- Holds the operating screw of a gas valve, clamps its seal ring and carries the panel fixing.
- Datum: face on the seal ring; heights run up.
- A nut with a 19.3 bore and 15/16-20 thread clamps this part on a face 2.5 up, with 10.5 to 14 kN.
- Inside: a 14.95 ring hub and bushing reach 10.4 and need 0.2 float. A 12 mm swivel turns above them; its 9.95 cup, inside the 12 mm retainer, reaches 23.2.
- Screw: 3/8-24 UNF, 13 long from 25.4 up when open, falling 2.5 to shut. Above are an 8 mm neck, a 140° shoulder at 41.8 that needs a stop, and a 6.30 shaft.
- Panel: 19.6 hole, up to 6 thick, resting 5.7 up; 3/4-20 UNEF nut, 3.4 thick.
- A leaking bellows must be detectable from the knob side.
- Screw force at worst 1.9 kN. 4,000 a year.

Everything inside goes in from below, so the bores step down from that end: 15, 13, then the thread, and an 8.5 mm bore. They are cut in one chucking and share an axis. The last drill's 140° point leaves the cone that stops the screw when open.

The 15 mm bore is 10.6 mm deep, which gives the bushing its 0.2 mm float. The tapped length runs from 23.7 to 40 mm.

A 22.2 × 2.5 mm flange takes the clamp. The nut's lip bears on 94 mm² of it, about 150 MPa at 14 kN. The 3/4-20 thread passes the panel hole and runs to 18.9 mm. Over the 15 mm bore its root leaves a 1.25 mm wall, the thinnest in the load path: 1.9 kN / 63 mm² = 30 MPa.

A 1.6 mm port at 20.1 mm, just above that thread, vents the dry side in front of the panel. The part is turned from 316 bar.

The part in FreeCAD (millimetres):

```python
"""Bonnet."""

import math

import FreeCAD as App
import Part
from FreeCAD import Vector

PANEL_THREAD = 19.05
SCREW_THREAD = 9.53
EDGE = 0.3
DRILL_POINT = 140
TEST_HOLE = 1.6
RING_T = 2
RING_HUB_H = 9.2
BUSH_FLANGE_T = 3.2
BUSH_FLOAT = 0.2
BONNET_D, BONNET_H, BONNET_R, BONNET_THREAD_TOP = 16.8, 43.8, 1.8, 18.9
BONNET_HOLE, BONNET_SINK = 6.5, 7.6
FLANGE_D = 22.2
FLANGE_T = 2.5
BONNET_BORE, BONNET_BORE_L = 15, RING_HUB_H - RING_T + BUSH_FLANGE_T + BUSH_FLOAT  # takes the ring's hub and the bushing
SWIVEL_BORE, SWIVEL_BORE_L, BONNET_CORE, BONNET_TAP, BACK_SEAT = 13, 23.7, 8.5, 40, 41.7
VENT_Z = 20.1  # leak test port


def cone(large, small=0, angle=DRILL_POINT):
    """Height of a cone between two diameters."""
    return (large - small) / 2 / math.tan(math.radians(angle / 2))


def half_section(*points):
    """The face to revolve about Z, from (diameter, height) corners."""
    corners = [Vector(d / 2, 0, z) for d, z in points]
    return Part.Face(Part.makePolygon(corners + corners[:1]))


def drilling(diameter, depth):
    """The room that a drill leaves, point up."""
    profile = half_section((0, 0), (diameter, 0), (diameter, depth), (0, depth + cone(diameter)))
    return profile.revolve(Vector(0, 0, 0), Vector(0, 0, 1), 360)


def rims(part, diameter):
    """A part's round edges of one diameter, from the bottom up."""
    edges = [e for e in part.Edges if isinstance(e.Curve, Part.Circle) and abs(2 * e.Curve.Radius - diameter) < 0.01]
    return sorted(edges, key=lambda e: e.CenterOfMass.z)


lead = (PANEL_THREAD - BONNET_D) / 2
profile = half_section((0, 0), (FLANGE_D, 0), (FLANGE_D, FLANGE_T), (PANEL_THREAD, FLANGE_T), (PANEL_THREAD, BONNET_THREAD_TOP - lead),
                       (BONNET_D, BONNET_THREAD_TOP), (BONNET_D, BONNET_H), (0, BONNET_H))
bonnet = profile.revolve(Vector(0, 0, 0), Vector(0, 0, 1), 360)
bonnet = bonnet.makeFillet(BONNET_R, [rims(bonnet, BONNET_D)[-1]])
bonnet = bonnet.cut(Part.makeCylinder(BONNET_BORE / 2, BONNET_BORE_L))
bonnet = bonnet.makeChamfer(EDGE, [rims(bonnet, BONNET_BORE)[0], rims(bonnet, FLANGE_D)[0]])
bonnet = bonnet.cut(Part.makeCylinder(SWIVEL_BORE / 2, SWIVEL_BORE_L))
bonnet = bonnet.cut(Part.makeCylinder(SCREW_THREAD / 2, BONNET_TAP))
bonnet = bonnet.cut(drilling(BONNET_CORE, BACK_SEAT))  # its cone is the open stop
bonnet = bonnet.cut(Part.makeCylinder(BONNET_HOLE / 2, BONNET_H))
sink = cone(BONNET_SINK, BONNET_HOLE, 90)
bonnet = bonnet.cut(Part.makeCone(BONNET_HOLE / 2, BONNET_SINK / 2, sink, Vector(0, 0, BONNET_H - sink)))
bonnet = bonnet.cut(Part.makeCylinder(TEST_HOLE / 2, BONNET_D, Vector(0, 0, VENT_Z), Vector(0, 1, 0)))

result = bonnet
Part.show(result)
```
